A robot's turret carries its cables in an open tray, and on the right side they leave forwards over a ledge and climb away; this part shields that exit and gives two 4 mm air tubes a tie point. With x forward from the swivel axis and z up from the floor, the tray's flat side has M5 threads at (−90, 246), (−36, 251), (−28, 189) and (28, 189), its lid ends at z = 260.7, and the cables pass the ledge between x = −25 and 42 above z = 200. Their exit also cuts through the flat side itself, from x = −55 to −25 and z = 200 to 244. The tubes cross at (40, 236), rising forwards at 45°, and can pull outwards with 50 N. Splashed with coolant, 1,500 a year.

All four threads lie in one plane, so a flat blank does the job and needs no bending. I laser-cut it from 1.9 mm DC01 and paint it.

The outline follows what must be covered. At the rear it stops level with the lid. Over the ledge it rises to about z = 290, to hide the cables where they turn upwards. Its lower rear corner is cut away diagonally, as nothing there needs covering.

Two 2.5 × 6 mm slots, 8 mm apart, take a cable tie round the bridge between them, so the tubes need no clip. They are turned by 45° to suit the tubes' direction.

A pull of 50 N acts 47 mm above the lower screws. Counting only 50 mm of width, the stress is 50 × 47 / (50 × 1.9² / 6) = 78 MPa, below the steel's yield of at least 140 MPa. The 5.5 mm holes give the M5 screws play for the casting's tolerance.

The part in build123d (millimetres):

```python
"""Side plate."""

import math
from collections import namedtuple
from build123d import *

THIN = 1.9
PLATE = 2.66
FORE = Vector(1, 0, 0)
AFT = Vector(-1, 0, 0)
UP = Vector(0, 0, 1)


def side(y):
    return Plane.XZ.offset(-y)


def polar(r, angle, centre=(0, 0)):
    return centre[0] + r * math.cos(math.radians(angle)), centre[1] + r * math.sin(math.radians(angle))


def rect(u0, u1, v0, v1, r=0):
    return [(u0, v0, r), (u1, v0, r), (u1, v1, r), (u0, v1, r)]


DECK_Z = 178
TRAY_TOP = 258
TRAY_RIGHT = -204
SIDE_SCREWS = [(-90, 246), (-36, 251), (-28, 189), (28, 189)]
Sheet = namedtuple("Sheet", "thickness plane corners holes folds taps", defaults=[(), ()])


def bridge(u, v, angle=0):
    """Two slots for a cable tie."""
    return [[(*polar(b, angle + 90, polar(a, angle, (u, v))), r) for a, b, r in rect(i - 1.25, i + 1.25, -3, 3, 1)] for i in (-4, 4)]


SIDE_BRIDGE = (40, 236)
SIDE_PLATE = Sheet(THIN, side(TRAY_RIGHT), [(-112, TRAY_TOP + PLATE, 2), (-112, 244, 4), (-34, DECK_Z + 1, 10), (48, DECK_Z + 1, 4), (56, 284, 8), (26, 290, 12), (-10, TRAY_TOP + PLATE + 4, 60)],
                   [*((*s, 5.5) for s in SIDE_SCREWS), *bridge(*SIDE_BRIDGE, -45)])


def outline(corners):
    """A face through corners (u, v) or (u, v, radius)."""
    spots, arcs = [Vector(c[0], c[1]) for c in corners], []
    for k, corner in enumerate(corners):
        p = spots[k]
        if len(corner) < 3 or not corner[2]:
            arcs.append((p,))
            continue
        a, b = (spots[k - 1] - p).normalized(), (spots[(k + 1) % len(spots)] - p).normalized()
        half = math.acos(a.dot(b)) / 2
        run = corner[2] / math.tan(half)
        arcs.append((p + a * run, p + (a + b).normalized() * (corner[2] / math.sin(half) - corner[2]), p + b * run))
    edges = []
    for arc, following in zip(arcs, arcs[1:] + arcs[:1]):
        if len(arc) == 3:
            edges.append(Edge.make_three_point_arc(*arc))
        if (following[0] - arc[-1]).length > 1e-6:
            edges.append(Edge.make_line(arc[-1], following[0]))
    return Face(Wire(edges))


def hole_wire(hole):
    return outline(hole).outer_wire() if isinstance(hole, list) else Wire.make_circle(hole[2] / 2, Plane((hole[0], hole[1], 0)))


def fold_frame(fold):
    return Plane(origin=Vector(fold.start), x_dir=Vector(fold.end) - Vector(fold.start), z_dir=UP).location


def add_panel(place, t, corners, holes, folds):
    extrude(place * Face(outline(corners).outer_wire(), [hole_wire(h) for h in holes]), t, dir=Plane(place).z_dir)
    for fold in folds:
        edge, height = place * fold_frame(fold), 2 * t if fold.angle > 0 else -t
        hinge = Axis((0, 0, height), FORE if fold.angle > 0 else AFT).located(edge)
        revolve(edge * (Plane.XZ * outline(rect(0, math.dist(fold.start, fold.end), 0, t))), hinge, abs(fold.angle))
        add_panel(edge * Pos(0, 0, height) * Rot(fold.angle, 0, 0) * Pos(0, 0, -height), t, fold.corners, fold.holes, fold.folds)


sheet = SIDE_PLATE

with BuildPart() as piece:
    add_panel(sheet.plane.location, sheet.thickness, sheet.corners, [*sheet.holes, *sheet.taps], sheet.folds)

result = piece.part
```
